This part hangs the left leg of a walking frame on its crossbar and is the hip's pivot. Datum: hip axis at the inboard wall of the thigh's 13 mm slot; z outboard, y up, x rearward.

- Crossbar: parallel, at y = 80; spigot 24.97 mm, 38 long, ending at z = -1.5, with 6 mm dowels 14 mm from its end.
- Bearing inner rings: bore 19.05, 13.1 long; one runs inboard from z = -5, the other outboard from 12.5.
- Gear wheel: bore 25.5, from z = -4.5 to 0.5; on a 20 mm radius, 6 mm dowels at 0° and ±120°, M4 screws midway. It brings 76 N m.
- Magnet holder, 16 mm across, at the inboard end.
- A 6 mm wire braid passes from the crossbar's bore to the rear of the pivot, gripped by a 9.2 mm rubber sleeve.
- An acetal plug, 20.06 mm across and 1.8 thick, is pressed in flush with the outboard face, opposite the crossbar's end, once the wires are in.
- Standing on one leg bends it sideways with 280 N m at every step.
- Two a year.

Everything follows from 280 N m at every step. A pressed-in axle would load its short fit with tens of kilonewtons, so axle, blade and crossbar sleeve are milled as one piece from quenched and tempered 42CrMo4, then nickel-plated.

The slot allows a 12 mm blade. At 40 mm wide, less the duct, its modulus is 920 mm³ and the stress between its ends about 300 MPa, against at least 550 at yield in a blank 65 mm thick. The journals are 19.02 mm and solid. The outer one has a 1 mm root radius, and journal and root are induction-hardened, as the axle's peak stress sits there.

The blade has no holes for two of the wheel's fasteners: the M4 screw at 60° and the dowel at 120°. Their holes would cross it at y = 17 and leave about 650 mm³ and 430 MPa, a swing of ±215 at every step, which the holes' edges would raise to about ±400; this steel, machined, bears about ±300. Without them the swing there is about ±145. The other two dowels take 1.9 kN each from the 76 N m, and the other two screws hold the wheel against about 0.7 kN of gear thrust. The wheel can keep all its holes, but its designer is asked to fit no dowel at 120° and no screw at 60°: a dowel there would hold the wheel off the blade.

The crossbar is bonded into a 32 mm sleeve that blends into the blade with a 3 mm radius. An access hole opposite its mouth lets the wires be led round.

They leave through an 8 mm duct slanted by 22°. The edge where it meets the access hole is drawn sharp and would chafe them, so it is rounded by hand to about 1 mm before plating. It runs in the blade's middle plane, where sideways bending stresses the steel least. A gusset widens the blade around it, and its mouth opens to 9 mm to squeeze the rubber sleeve.

The part in build123d (millimetres):

```python
"""Hip lug left."""

import math
from typing import NamedTuple
from build123d import *

LEFT = 1
LEG_X = 283
HIP_Z = 920
BAR_Z = 1000
HIP_DROP = BAR_Z - HIP_Z
HIP_BACK = 30
HIP_FORWARD = 90
SLIP = 0.03  # comes off a spigot that slides into an H8 bore
TIGHT = 0.02  # holes for pressed pins are so much under size
LEAD = 0.5  # lead-in chamfer
BREAK = 0.3  # lead-in of small holes and pins
EDGE = 1  # chamfer of outside edges
CORNER, SMALL_CORNER = 5, 3.5  # depth cut clear past the duct's mouth; inside corners of the outline
GLUE_GAP = 0.1
CLEAR = {2.5: 2.7, 3: 3.4, 4: 4.5, 5: 5.5, 6: 6.6}  # ISO 273
CLOSE_COUNTERBORE = {3: 6, 4: 7.5, 5: 9}
SOCKET_D, SOCKET_DEPTH = 25, 38
SLEEVE_D = 32
BAR_PIN_D = 6
BAR_PIN_AT = 14
ACCESS_D = 19
PLUG_D = 20
PLUG_T = 1.8
HUB_REACH = 58
BAR_FROM = HUB_REACH - SOCKET_DEPTH
BAR_L = 255
SLOT_W = 13
BOSS_Z = -5.7
PARTING_X = LEG_X - SLOT_W / 2
LUG_T = 12
HIP_LUG_W = 40
LUG_EYE_R = 25
SLEEVE_BLEND = 3  # at the root of the hip lug's sleeve
LUG_Z = (SLOT_W - LUG_T) / 2
LUG_TOP = LUG_Z + LUG_T
LUG_SOCKET_FLOOR = BAR_FROM + BAR_L - PARTING_X
LUG_BOLT_R, LUG_SCREW_SEAT = 20, 8
LUG_DOWEL_D = 6
DUCT_D, DUCT_ANGLE, DUCT_L, DUCT_WALL = 8, 22, 70, 2  # slanted hole for the trunk wires
GRIP_SEAT_D = 9
GRIP_L = 15
WRAP_R = HIP_DROP * math.sin(math.radians(DUCT_ANGLE))
GUSSET = WRAP_R + GRIP_SEAT_D / 2 + DUCT_WALL


class NeedleBearing(NamedTuple):
    name: str
    bore: float
    d: float
    length: float
    needle_d: float
    needles: int
    static_kn: float

    wall = property(lambda self: (self.d - self.bore) / 2 - self.needle_d)


HK1816 = NeedleBearing("HK1816", 18, 24, 16, 2, 24, 17)
SPACER_T = 1.2
WEB_Z = BOSS_Z + SPACER_T
RACE_BORE = 19.05
AXLE_D = RACE_BORE - SLIP
AXLE_FROM = -17.8
AXLE_TO = 25.5
AXLE_ROOT = 0.8
HIP_ROOT = 1
WHEEL_SEAT_D, WHEEL_SEAT_Z = 25.5, WEB_Z - LEAD
HOLDER_D = 16
HOLDER_L = 3
PINION = 0
WHEEL = 1
WHEEL_BACK = 9
SECTOR_START = -150
SHAFT_COLLAR_L = 3
BRACKET_L = 36
EAR_L = 28
MOTOR_NM = 0.25
MOTOR_PEAK_NM = 0.7
MOTOR_AMPS = 5.4
GEARHEAD_RATIO, BEVEL_EFFICIENCY = 81, 0.96  # three stages


class Drive(NamedTuple):
    """The hip's drive; only low, through the wheel's angle, shapes this part."""
    low: float  # the joint's range
    high: float
    module: float
    teeth: tuple  # of pinion and wheel
    toe: float  # the station of the teeth's small end
    chamber_r: float  # the wheel's chamber; the bracket's face stands at its rim
    chamber_z: float
    bearing: NeedleBearing  # two carry the pinion's hub
    gearhead_d: float
    gearhead_l: float
    pilot_d: float
    screw: int
    screw_circle: float
    shaft: float  # across the flats of its hexagon
    efficiency: float
    rated_nm: float  # the gearhead's ratings
    peak_nm: float
    brake_l: float
    brake_nm: float  # driven backward, the losses add to it: it slips at 22.5 N m on the gearhead

    bevel_ratio = property(lambda self: self.teeth[WHEEL] / self.teeth[PINION])
    wheel_back = property(lambda self: round(WHEEL_BACK * self.module))
    cone_l = property(lambda self: self.module * math.hypot(*self.teeth) / 2)
    heel_s = property(lambda self: self.chamber_r - LEAD)
    gearhead_s = property(lambda self: self.chamber_r + BRACKET_L)
    motor_s = property(lambda self: self.gearhead_s + self.gearhead_l)
    pinion_back = property(lambda self: self.gearhead_s - SHAFT_COLLAR_L)
    hex_l = property(lambda self: 1.5 * self.shaft)
    collar_d = property(lambda self: self.bearing.bore - 3)
    shaft_l = property(lambda self: SHAFT_COLLAR_L + self.hex_l - LEAD)
    gain = property(lambda self: GEARHEAD_RATIO * self.efficiency * self.bevel_ratio * BEVEL_EFFICIENCY)
    limit_nm = property(lambda self: min(MOTOR_PEAK_NM, self.peak_nm / (GEARHEAD_RATIO * self.efficiency)))  # the driver keeps motor and gearhead to their peaks
    peak_amps = property(lambda self: MOTOR_AMPS * self.limit_nm / MOTOR_NM)
    bay_s = property(lambda self: self.chamber_r + EAR_L - EDGE)


HIP = Drive(low=-HIP_BACK, high=HIP_FORWARD, module=2, teeth=(12, 42), toe=31, chamber_r=43.5, chamber_z=-21.5, bearing=HK1816,
            gearhead_d=42, gearhead_l=70, pilot_d=28, screw=4, screw_circle=35, shaft=10, efficiency=0.72, rated_nm=15, peak_nm=22.5, brake_l=18, brake_nm=0.2)
UP = (Align.CENTER, Align.CENTER, Align.MIN)
DOWN = (Align.CENTER, Align.CENTER, Align.MAX)


def turned(point, degrees):
    """A point of a sketch, turned about the origin."""
    c, s = math.cos(math.radians(degrees)), math.sin(math.radians(degrees))
    return point[0] * c - point[1] * s, point[0] * s + point[1] * c


def at_z(points, z):
    return [(x, y, z) for x, y in points]


def hole(mouths, out, d, depth, lead=0):
    """Holes that open toward out, with a lead-in chamfer."""
    with Locations(*[Plane(mouth, z_dir=out) for mouth in mouths]):
        Cylinder(d / 2, depth, align=DOWN, mode=Mode.SUBTRACT)
        if lead:
            Cone(d / 2, d / 2 + lead, lead, align=DOWN, mode=Mode.SUBTRACT)


def cross_hole(centres, along, d):
    with Locations(*[Plane(centre, z_dir=along) for centre in centres]):
        Hole(d / 2)


def rims(part, axis=Axis.Z, ends=(0, -1)):
    """The outer edges of a part's end faces."""
    return [edge for end in ends for face in part.faces().filter_by(axis).group_by(axis)[end] for edge in face.outer_wire().edges()]


def circles(part, d):
    """A part's round edges of one diameter, from the lowest up."""
    return part.edges().filter_by(GeomType.CIRCLE).filter_by(lambda edge: math.isclose(edge.radius, d / 2)).sort_by(Axis.Z)


X = Vector(1, 0, 0)
Z = Vector(0, 0, 1)


def access_hole(mouth, out, depth):
    hole([mouth], out, ACCESS_D, depth)
    hole([mouth], out, PLUG_D, PLUG_T, BREAK)


def sector_angle(drive, side):
    """Where the middle of the wheel's sector points in the joint's frame."""
    return -90 + side * (SECTOR_START - drive.low + 90)


def wheel_dowels(middle):
    return [turned((LUG_BOLT_R, 0), middle + 120 * k) for k in range(3)]


def wheel_screws(middle):
    return wheel_dowels(middle + 60)


def duct_point(side, along, across=0):
    """A point of the hip lug, measured from the crossbar's axis down the wire duct."""
    x, y = turned((across, -along), DUCT_ANGLE)
    return side * x, HIP_DROP + y


def hip_lug_outline(side):
    wall = GUSSET - WRAP_R
    with BuildSketch() as outline:
        Circle(LUG_EYE_R)
        with Locations((0, HIP_DROP / 2)):
            SlotCenterToCenter(HIP_DROP, HIP_LUG_W, rotation=90)
        Polygon(*[duct_point(side, *p) for p in ((0, wall), (0, 0), (DUCT_L, -WRAP_R), (DUCT_L, wall))][::side], align=None)  # gusset round the duct
        corner = Vector(duct_point(side, DUCT_L, wall))
        fillet([v for v in outline.vertices() if 1 < v.Y < HIP_DROP - 1 and (Vector(v) - corner).length > 1], SMALL_CORNER)
    return outline.sketch


def lug_eye(lug, drive, outer_root):
    """The axle, and the seat and holes for the wheel."""
    middle = sector_angle(drive, LEFT)
    for d, start, end in ((WHEEL_SEAT_D - SLIP, WHEEL_SEAT_Z, LUG_TOP), (AXLE_D, AXLE_FROM, AXLE_TO)):
        with Locations(Z * start):
            Cylinder(d / 2, end - start, align=UP)
    fillet(circles(lug, AXLE_D)[2], outer_root)
    fillet([circles(lug, AXLE_D)[1], circles(lug, WHEEL_SEAT_D - SLIP)[1]], AXLE_ROOT)
    chamfer([*circles(lug, AXLE_D)[::3], circles(lug, WHEEL_SEAT_D - SLIP)[0]], LEAD)
    hole([Z * AXLE_FROM], -Z, HOLDER_D + GLUE_GAP, HOLDER_L, BREAK)
    dowels, screws = ([(x, y) for x, y in places if y < 1] for places in (wheel_dowels(middle), wheel_screws(middle)))  # none in the loaded blade above the axle
    hole(at_z(dowels, LUG_TOP), Z, LUG_DOWEL_D, LUG_T)
    hole(at_z(screws, LUG_TOP), Z, CLEAR[4], LUG_T)
    hole(at_z(screws, LUG_TOP), Z, CLOSE_COUNTERBORE[4], LUG_TOP - LUG_SCREW_SEAT)


mouth, duct, down_duct = LUG_SOCKET_FLOOR - SOCKET_DEPTH, [(*duct_point(LEFT, DUCT_L), SLOT_W / 2)], Vector(turned((0, -1), DUCT_ANGLE))
with BuildPart() as lug:
    extrude(Plane.XY.offset(LUG_Z) * hip_lug_outline(LEFT), LUG_T, dir=Z)
    with Locations((0, HIP_DROP, LUG_Z)):
        Cylinder(SLEEVE_D / 2, LUG_Z - mouth, align=DOWN)
    fillet(circles(lug, SLEEVE_D)[-1], SLEEVE_BLEND)
    chamfer(rims(lug, ends=[0]), EDGE)
    hole([(0, HIP_DROP, mouth)], -Z, SOCKET_D, SOCKET_DEPTH, LEAD)
    access_hole((0, HIP_DROP, LUG_TOP), Z, SOCKET_DEPTH)
    hole(duct, down_duct, DUCT_D, DUCT_L)  # its edge at the access hole is rounded by hand
    hole(duct, down_duct, GRIP_SEAT_D, GRIP_L, BREAK)
    hole(duct, -down_duct, GRIP_SEAT_D + 2 * BREAK, CORNER)
    cross_hole([(0, HIP_DROP, LUG_SOCKET_FLOOR - BAR_PIN_AT)], X, BAR_PIN_D - TIGHT)
    lug_eye(lug, HIP, HIP_ROOT)

result = lug.part
```
